This gear takes the first step down from the motor in a small solar toy and passes the motion to the next gear. It turns freely on a fixed steel rod of 2 mm. Axial positions run forward from the rear of the face that meets the motor's pinion.

- Motor pinion: 8 teeth, module 0.45, 20 degrees, profile shift +0.4; centre distance 9.85 mm; it covers -0.7 to 3.1 mm.
- Next gear: 44 teeth, same module, shift -0.4; centre distance 12.1 mm, on the other side; it covers 2.7 to 4.1 mm.
- Ratios: 4.5 from the motor, 4.4 to the next gear.
- End stops on the rod: a fixed wall of the gear case at -0.9 mm, and another gear's hub at 4.7 mm.
- Speed 1,780 rpm; torque 0.18 mN m, three times that at stall.
- Every bit of friction counts. No lubrication; indoors.
- 50,000 a year.

The ratios fix a wheel of 36 teeth and a pinion of 10, so I make both in one piece. The load is tiny: at stall 0.54 mN m on a 2.25 mm radius is 0.24 N. Friction and tooth shape decide the rest. Acetal runs dry on steel, and moulding gives fine teeth cheaply.

Ten plain teeth would be undercut, so the pinion is shifted by +0.4 and the wheel by -0.4, which also matches their partners. Each tooth is thinned by 0.06 mm for backlash. The wheel is 1.4 mm wide; the pinion runs from there to 4.4 mm, past the next gear's far face with 0.3 to spare.

The bore is 2.12 mm, close enough to keep the mesh true. Over the pinion's roots it leaves 0.8 mm of wall. At the rear a hub of only 3.6 mm diameter takes the end thrust, so it rubs on a small radius. Round it lies a land 0.4 mm lower, where the gate scars can't touch the wall.

The model, in CadQuery:

```python
"""First gear."""

from math import acos, cos, degrees, pi, radians, sin, tan
import cadquery as cq

ROD_PLAY = 0.12             # running clearance on the steel rod, kept small for the sake of the fine teeth
MODULE = 0.45
SMALL_Z = 10
FIRST_Z = 36
SHIFT, THIN = 0.4, 0.06                 # profile shift of the pinions, and how much each tooth is thinned
WHEEL_T = 1.4
PINION_T = 3
GEAR_HUB = 0.7
HUB_R = 1.8
GATE_LAND_R, GATE_SINK = 2.9, 0.4       # the gates' scars lie on a land, below the hub's thrust face
ROD_D = 2


def polar(r, angle):
    return r * cos(radians(angle)), r * sin(radians(angle))


def flank(teeth, module, shift, thin, pressure=20, over=1.0, under=1.25):
    """Radius and half angle (degrees) of an involute tooth at its root, base circle, middle and tip."""
    pitch = module * teeth / 2
    base, root, tip = pitch * cos(radians(pressure)), pitch - (under - shift) * module, pitch + (over + shift) * module

    def roll(r):
        return tan(acos(min(1, base / r))) - acos(min(1, base / r))

    def half(r):
        width = module * (pi / 2 + 2 * shift * tan(radians(pressure))) - thin
        return degrees(width / 2 / pitch + roll(pitch) - roll(r))

    return [(root, half(base) * 1.03)] + [(r, half(r)) for r in (base, (base + tip) / 2, tip)]


def toothed(side, teeth, phase, z=0):
    """A gear's outline from one flank, with a tooth at the phase angle."""
    outline = cq.Workplane("XY", origin=(0, 0, z))
    for k in range(teeth):
        middle = phase + 360 * k / teeth
        root, base, mid, tip = [polar(r, middle - a) for r, a in side]
        root2, base2, mid2, tip2 = [polar(r, middle + a) for r, a in side]
        outline = outline.lineTo(*root) if k else outline.moveTo(*root)
        outline = (
            outline.lineTo(*base)
            .threePointArc(mid, tip)
            .lineTo(*tip2)
            .threePointArc(mid2, base2)
            .lineTo(*root2)
        )
    return outline.close()


wheel = toothed(flank(FIRST_Z, MODULE, -SHIFT, THIN), FIRST_Z, 90 + 180 / FIRST_Z).extrude(WHEEL_T)
pinion = toothed(flank(SMALL_Z, MODULE, SHIFT, THIN, over=0.8), SMALL_Z, 90, WHEEL_T).extrude(PINION_T)
hub = cq.Workplane("XY").circle(HUB_R).extrude(-GEAR_HUB)
land = cq.Workplane("XY").circle(GATE_LAND_R).extrude(GATE_SINK - GEAR_HUB)

result = (
    wheel.union(pinion)
    .union(land)
    .union(hub)
    .faces(">Z")
    .workplane(origin=(0, 0, 0))
    .hole(ROD_D + ROD_PLAY)
)
```
